Under each arm of a small quadcopter a coloured lamp shows pupils which way the craft points. This part lets the light out and closes the hole. 120,000 a year.
- It is laid in from above, by hand. Datum: z = 0 at the seat in the arm's floor.
- The pocket above the seat is 10 x 6.8 mm.
- The opening below is 8.7 x 5.1 mm with 1.2 mm corners, widens slightly downward, and meets the arm's underside at about z = -1.8.
- A circuit board, 9.6 x 6.4 mm, lies on top with its underside at z = 1. A low lamp hangs from its middle. The board is pressed down from above when the craft is closed.
- It must survive landings and knocks.

The light has to get through and the part has to take knocks, which points to clear polycarbonate.

It is a stepped block. A flange, 9.6 x 6.4 mm and 1 mm thick, rests on the seat and can't fall through. It carries the board at the right height, so the pressure on the board also holds the window, and no glue or clip is needed. Below it a plug, 8.5 x 4.9 mm at its end, fills the opening with about 0.1 mm to spare a side and ends flush with the arm at z = -1.8.

A hollow from above, about 6.6 x 3 mm, makes room for the lamp. It leaves 1 mm of floor and about 1 mm of wall, so the thickness is nearly even and the piece moulds clear without sinks. With 1° of draft on the plug and in the hollow, it comes out of a simple two-part mould, parted at the top of the flange.

CAD program (CadQuery, mm):

```python
"""Light window. Its flange lies on z = 0, and the lamp sits in its hollow."""

import math
import cadquery as cq

DRAFT = 1
LIGHT_L = 9.6
LIGHT_W = 6.4
WINDOW_L, WINDOW_W, WINDOW_H, WINDOW_T = 8.6, 5, 1.8, 1


def block(length, width, start, end, corner):
    """A block of the given size at its tip, z = start, and wider toward its root, z = end."""
    spread = (end - start) * math.tan(math.radians(DRAFT))
    tip = cq.Sketch().rect(length, width).vertices().fillet(corner)
    root = (
        cq.Sketch()
        .rect(length + 2 * spread, width + 2 * spread)
        .vertices()
        .fillet(corner + spread)
    )
    return (
        cq.Workplane("XY", origin=(0, 0, start))
        .placeSketch(tip, root.moved(cq.Location((0, 0, end - start))))
        .loft(ruled=True)
    )


window = (
    cq.Workplane("XY")
    .box(LIGHT_L, LIGHT_W, WINDOW_T, centered=(True, True, False))
    .union(block(WINDOW_L - 0.1, WINDOW_W - 0.1, -WINDOW_H, 0, 1.2))
    .cut(block(WINDOW_L - 2 * WINDOW_T, WINDOW_W - 2 * WINDOW_T, WINDOW_T - WINDOW_H, WINDOW_T, 0.4))
)

result = window
```
